In the oil damper of a prosthetic knee this rod joins the piston to the eye on the knee's crank. With the piston's top face as datum, the piston has an M10 x 1 thread through its 10 mm height under a recess 13.2 wide and 2 deep, and the eye's end face lies 54.8 mm above, with an M7 x 0.75 thread 7.8 deep; between them the rod slides 34 mm at up to 0.19 m/s through a bronze bush of 9.01 mm bore, a 9 mm seal and a wiper, with rain and grit outside. It is pushed with up to 10.4 kN and pulled with 5.7 kN in every step, for millions of steps, and 1,500 are made a year.

Threads that feel 5.7 kN in every step fail by fatigue, so both joints are preloaded to 12 kN. At the piston a collar, 13 mm across and 2 thick, seats in the recess. At the eye the rod's own shoulder does. A 5 mm hexagon socket in the lower end holds the rod while both are tightened.

The necks beside the threads and the collar are full rounds, which spares them a sharp corner. Above the collar the round alone isn't enough: it runs out 0.3 mm short, and the rod would meet the collar square, where push and pull alternate. So that corner has a radius of 0.3 mm. The smallest neck, at the eye, is 5.9 mm: 12,000 / 27.3 = 440 MPa of preload, which suits 420 stainless quenched and tempered to 34 HRC.

The running part is ground to 8.94 mm and gets 15 µm of hard chrome against grit. That makes 8.97, and leaves 0.04 in the bush. In compression the 8.4 mm neck above the collar has 10,400 / 55.4 = 188 MPa. The rod is turned from both ends.

CAD program (FreeCAD, mm):

```python
"""Piston rod."""

import math

import FreeCAD as App
import Part
from FreeCAD import Vector


def sin(degrees):
    return math.sin(math.radians(degrees))


def cos(degrees):
    return math.cos(math.radians(degrees))


def tan(degrees):
    return math.tan(math.radians(degrees))


def point(d):
    """The height of a 140 degree drill's point."""
    return d / 2 * tan(20)


KNEE_X, KNEE_Z = 7, 249  # the knee's axis: x toward the calf, z up the shin
PIVOT_X, PIVOT_Z = 5.5, 96
CRANK, CRANK_ANGLE = 22, 35  # from the knee's axis to the pin in the eye, and its rise in degrees before the lean below
PREFLEX = 5  # with the leg straight, the crank's part leans back by so many degrees
PIN_X, PIN_Z = KNEE_X + CRANK * cos(CRANK_ANGLE - PREFLEX), KNEE_Z + CRANK * sin(CRANK_ANGLE - PREFLEX)
DAMPER_LENGTH = math.hypot(PIN_X - PIVOT_X, PIN_Z - PIVOT_Z)
RUNNING = 0.03  # play of a journal or a slip fit
ROD = 9
GUIDE_FACE = 98.3
BUMPER_T = 3
BUMPER_SUNK = 2.4
PISTON_TOP = GUIDE_FACE + BUMPER_SUNK - BUMPER_T
PISTON_THREAD = 10
COLLAR_D = 13
COLLAR_T = 2
COLLAR_ROUND = 0.3  # in the corner above the collar, which the neck's round doesn't reach
EYE_LENGTH = 12.8
ROD_LENGTH = DAMPER_LENGTH - EYE_LENGTH - PISTON_TOP
EYE_THREAD = 7
CHROME = 0.015
ROD_SOCKET = (5, 4)
ROD_GROUND = ROD - RUNNING - 2 * CHROME
ROD_BOTTOM = -9.5
ROD_TOP = ROD_LENGTH + 7.6


def corner(d, z):
    """A corner of the turned outline, at a diameter."""
    return [Vector(d / 2, 0, z)]


def relief(d, root, low, high):
    """The arc of a groove whose floor is a full round, in a cylinder of diameter d."""
    radius = (high - low) / 2
    middle = (low + high) / 2
    half = math.sqrt(radius**2 - (root / 2 + radius - d / 2) ** 2)
    return [Vector(d / 2, 0, middle - half), Vector(root / 2, 0, middle), Vector(d / 2, 0, middle + half)]


def collar_round(d, radius):
    """The arc in the corner between the collar's top at z = 0 and a cylinder of diameter d."""
    x = d / 2 + radius
    return [Vector(x, 0, 0), Vector(x - radius * sin(45), 0, radius - radius * cos(45)), Vector(d / 2, 0, radius)]


def half_section(outline):
    """The face that a turned outline is revolved from; its items are corners and arcs."""
    edges = []
    last = outline[-1][-1]
    for item in outline:
        edges.append(Part.LineSegment(last, item[0]).toShape())
        if len(item) == 3:
            edges.append(Part.Arc(*item).toShape())
        last = item[-1]
    return Part.Face(Part.Wire(edges))


def socket(flats, depth, z):
    """A hexagon socket from z upward, over its pilot hole."""
    radius = flats / 2 / cos(30)
    corners = [Vector(radius * cos(60 * i), radius * sin(60 * i), z) for i in range(6)]
    hexagon = Part.Face(Part.makePolygon(corners + corners[:1])).extrude(Vector(0, 0, depth))
    d = flats + 0.1
    pilot = Part.makeCylinder(d / 2, depth + 0.8, Vector(0, 0, z))
    tip = Part.makeCone(d / 2, 0, point(d), Vector(0, 0, z + depth + 0.8))
    return hexagon.fuse([pilot, tip]).removeSplitter()


ROD_BODY = [
    corner(0, ROD_BOTTOM),
    corner(PISTON_THREAD - 2 * 0.7, ROD_BOTTOM),
    corner(PISTON_THREAD, ROD_BOTTOM + 0.7),
    relief(PISTON_THREAD, 8.4, -COLLAR_T - 2, -COLLAR_T),
    corner(PISTON_THREAD, -COLLAR_T),
    corner(COLLAR_D, -COLLAR_T),
    corner(COLLAR_D, 0),
    collar_round(ROD_GROUND, COLLAR_ROUND),
    relief(ROD_GROUND, 8.4, 0, 2),
    corner(ROD_GROUND, ROD_LENGTH - 0.1),
    corner(ROD_GROUND - 2 * 0.1, ROD_LENGTH),
    corner(EYE_THREAD, ROD_LENGTH),
    relief(EYE_THREAD, 5.9, ROD_LENGTH, ROD_LENGTH + 2),
    corner(EYE_THREAD, ROD_TOP - 0.5),
    corner(EYE_THREAD - 2 * 0.5, ROD_TOP),
    corner(0, ROD_TOP),
]

rod = half_section(ROD_BODY).revolve(Vector(0, 0, 0), Vector(0, 0, 1), 360)
rod = rod.cut(socket(*ROD_SOCKET, ROD_BOTTOM))

result = rod
Part.show(result)
```
